Design the upper closure of a vacuum gripper's housing, which keeps dust off a pump and a circuit board and may brush against workers. Heights run down from the robot's flange. The housing's rim lies at 27 mm, is 2.5 mm wide, and has eight corners at (50, ±42), (19, ±73), (4, ±73) and (-46, ±42), rounded at 9 mm. Above, a metal collar 72 mm across ends at 16 mm. Four steel posts, 8.1 mm over their corners, pass up to it on a 55 mm circle at 45°. Two M3 posts at (24, ±36) end at 18.5 mm. The gripper's weight runs through the steel posts. 800 are needed each year.

With no load to carry and 800 a year, a thin PC-ABS moulding fits: tough when knocked, and drawn from a simple two-part mould.

The lid is a shallow tray 11 mm high with 2.5 mm walls, matching the rim that it meets. Its floor fills the space between the collar at 16 mm and the M3 posts at 18.5 mm, so two screws clamp it directly on those posts. They stand 43 mm from the axis, and their heads clear the collar's 36 mm radius.

From the floor the sides slope out at about 45° to the full outline, then drop 3 mm nearly straight with about 2° of draft. The slope removes the edge that a worker would meet. The floor's edge is rounded 4 mm outside and 1.5 mm inside, which keeps the wall even. Four 8.5 mm holes let the steel posts through without touching.

The model, in CadQuery:

```python
"""Gripper lid."""

import cadquery as cq

METRIC = {2.5: (0.45, 2.9, 4.5, 2), 3: (0.5, 3.4, 5.5, 2.5), 4: (0.7, 4.5, 7, 3), 5: (0.8, 5.5, 8.5, 4), 6: (1, 6.6, 10, 5), 8: (1.25, 9, 13, 6), 10: (1.5, 11, 16, 8)}

COLLAR_END = 16
GRIPPER_PLAN = ((50, 42), (19, 73), (4, 73), (-46, 42))  # corners of one half
GRIPPER_CORNER, GRIPPER_WALL = 9, 2.5
GRIPPER_FILLET = 1.5  # inside, round the lid's floor; one wall more outside
LID_END = 27
LID_SLOPE = 8
POST_CIRCLE = 55
POST_ROOM = 8.5
LID_SCREWS = ((24, 36), (24, -36))


def turned_over(spots):
    return [(x, -y) for x, y in spots]


LID_FLOOR = COLLAR_END + GRIPPER_WALL


def gripper_outline(z, inset):
    plan = (
        cq.Workplane("XY", origin=(0, 0, z))
        .polyline([*GRIPPER_PLAN, *turned_over(GRIPPER_PLAN)[::-1]])
        .close()
        .offset2D(-inset - 0.01, "intersection")
        .val()
    )
    return plan.fillet2D(GRIPPER_CORNER - inset / 2, plan.Vertices())


def gripper_body(levels, radius):
    """Lofted through the levels, and rounded at the first."""
    solid = cq.Solid.makeLoft([gripper_outline(*level) for level in levels], True)
    return cq.Workplane(obj=solid).faces("<Z").edges().fillet(radius)


skin = gripper_body([(COLLAR_END, LID_SLOPE), (LID_END - 3, 0.1), (LID_END, 0)], GRIPPER_FILLET + GRIPPER_WALL)
room = gripper_body([(LID_FLOOR, LID_SLOPE + 1), (LID_END - 2, GRIPPER_WALL + 0.1), (LID_END, GRIPPER_WALL)], GRIPPER_FILLET)

floor = cq.Workplane("XY", origin=(0, 0, COLLAR_END))
post_holes = floor.polarArray(POST_CIRCLE / 2, 45, 360, 4).circle(POST_ROOM / 2).extrude(GRIPPER_WALL + 1)
screw_holes = floor.pushPoints(LID_SCREWS).circle(METRIC[3][1] / 2).extrude(GRIPPER_WALL + 1)

result = skin.cut(room).cut(post_holes).cut(screw_holes)
```
